This beam crosses a pick and place machine and carries its moving head. The datum is the middle of its lower front edge: x along it, y to the rear, z up.

- It stands on two carriages whose rails are 954 mm apart. Each is joined by four M6 screws from above, at x = ±464 and ±535, y = 24 and 50, and one 5 mm dowel at x = ±500, y = 37.
- A size 20 rail, 832 mm long, lies on the front face, centred at z = 15, with M5 screws every 60 mm. It must be straight without measuring at assembly.
- The 5 kg head hangs on that rail and accelerates at 6 m/s² in y. Allow 0.03 mm of bow in y and 0.2 mm of sag.
- Top: M5 threads for drive parts at x = ±482 and ±518, y = 42.
- Rear: a cable tray on five M4 screws, 200 mm apart, z = 24.
- Home switch: on top, on two M3 screws at x = −345 and −335, y = 19.
- End buffers: one on the front face past each end of the rail, on two M4 screws at x = ±430, z = 11 and 24.
- 300 a year.

Bow in y spoils placement, so the section's deep side lies that way: 60 mm deep, 30 mm high and 1,088 mm long. The head pushes with 5 × 6 = 30 N, and the bow is 30 × 954³ / (48 × 69,000 × 540,000) = 0.015 mm. The bar's own mass adds about 0.01 mm. Turned on edge, the same bar would bow 0.06 mm from the head alone and fail. The head and the bar's own weight sag it by about 0.15 mm, before counting the steel rail's help.

The bar is 6061-T6, milled on four faces. A shoulder 2 mm proud and 5 mm high runs along the lower front edge. The rail is pushed down on it while its screws are tightened, so the cutter's path makes it straight.

The M6 heads are sunk 8 mm into the top, below the drive parts that stand there. The dowels locate the carriages and the screws only clamp. Further M3 and M4 threads take the home switch and the end buffers.

CAD program (CadQuery, mm):

```python
"""Beam."""

import cadquery as cq

SIDES = (-1, 1)
PITCH = {2: 0.4, 3: 0.5, 4: 0.7, 5: 0.8, 6: 1, 8: 1.25, 12: 1.75}
TAP_DRILL = {2: 1.6, 3: 2.5, 4: 3.3, 5: 4.2, 6: 5, 8: 6.8, 12: 10.2}
CLEAR = {2: 2.4, 3: 3.4, 4: 4.5, 5: 5.5, 6: 6.6, 8: 9}
COUNTERBORE = {3: 6.5, 4: 8, 5: 9.5, 6: 11, 8: 16}
LEAD_IN = 0.5  # chamfer at the mouth of a fit
SHOULDER_H = 2  # each size 20 rail is pushed against a milled shoulder
RAIL_20 = dict(w=20, h=17.5, waist=14.6, pitch=60, hole=6, head=9.5, sink=8.5, top=30, gap=4.6, wide=44, long=92.2, steel=65.2, along=50, across=32, m=5, deep=6)
X_BUFFER = (24, 28, 24, 13, 5)
X_BUFFER_Z = 17.5
BEAM_W = 60
BEAM_H = 30
BEAM_U = 544
BEAM_SCREWS = [(u, y) for u in (464, 535) for y in (24, 50)]
BEAM_DOWEL, MOUNT_SCREWS = (500, 37), [(482, 42), (518, 42)]
X_RAIL_L = 832
SWITCH_HOLES, SWITCH_REACH, X_HOME_U = 10, 22, -340  # flat proximity switch
TRAY_SCREWS = (-400, -200, 0, 200, 400)
TRAY_SCREW_Z = 24


def tapped(body, plane, points, m, depth):
    """Blind threads, with the tap drill three pitches deeper."""
    for d, deep in ((m, depth), (TAP_DRILL[m], depth + 3 * PITCH[m])):
        body = body.copyWorkplane(plane).pushPoints(points).hole(d, deep)
    return body


def rail_holes(size, length):
    count = int((length - 14) // size["pitch"]) + 1
    return [(k - (count - 1) / 2) * size["pitch"] for k in range(count)]


X_BUFFER_U = X_RAIL_L / 2 + X_BUFFER[1] / 2
X_HOME_SCREWS = [(X_HOME_U + s * SWITCH_HOLES / 2, SWITCH_REACH - 3) for s in SIDES]

top = cq.Workplane("XY", origin=(0, 0, BEAM_H))
bottom = cq.Workplane("YX")  # local x is y, local y is x
front = cq.Workplane("XZ")
rear = cq.Workplane("ZX", origin=(0, BEAM_W, 0))  # local x is z, local y is x

beam = cq.Workplane("XY").box(2 * BEAM_U, BEAM_W, BEAM_H, centered=(True, False, False))
shoulder = (
    cq.Workplane("XY", origin=(0, -SHOULDER_H, 0))
    .box(2 * BEAM_U, SHOULDER_H, (BEAM_H - RAIL_20["w"]) / 2, centered=(True, False, False))
)
beam = beam.union(shoulder)  # the X rail lies on this shoulder

beam = (
    beam.copyWorkplane(top)
    .pushPoints([(s * u, y) for s in SIDES for u, y in BEAM_SCREWS])
    .cboreHole(CLEAR[6], COUNTERBORE[6], 8)
)
beam = (
    beam.copyWorkplane(bottom)
    .pushPoints([(BEAM_DOWEL[1], s * BEAM_DOWEL[0]) for s in SIDES])
    .cskHole(5.03, 5.03 + 2 * LEAD_IN, 90)
)
beam = tapped(beam, top, [(s * u, y) for s in SIDES for u, y in MOUNT_SCREWS], 5, 14)
beam = tapped(beam, top, X_HOME_SCREWS, 3, 7)
beam = tapped(beam, front, [(x, BEAM_H / 2) for x in rail_holes(RAIL_20, X_RAIL_L)], 5, 13)
beam = tapped(beam, front, [(s * X_BUFFER_U, X_BUFFER_Z + t * X_BUFFER[3] / 2) for s in SIDES for t in SIDES], 4, 9)
beam = tapped(beam, rear, [(TRAY_SCREW_Z, x) for x in TRAY_SCREWS], 4, 9)

result = beam
```
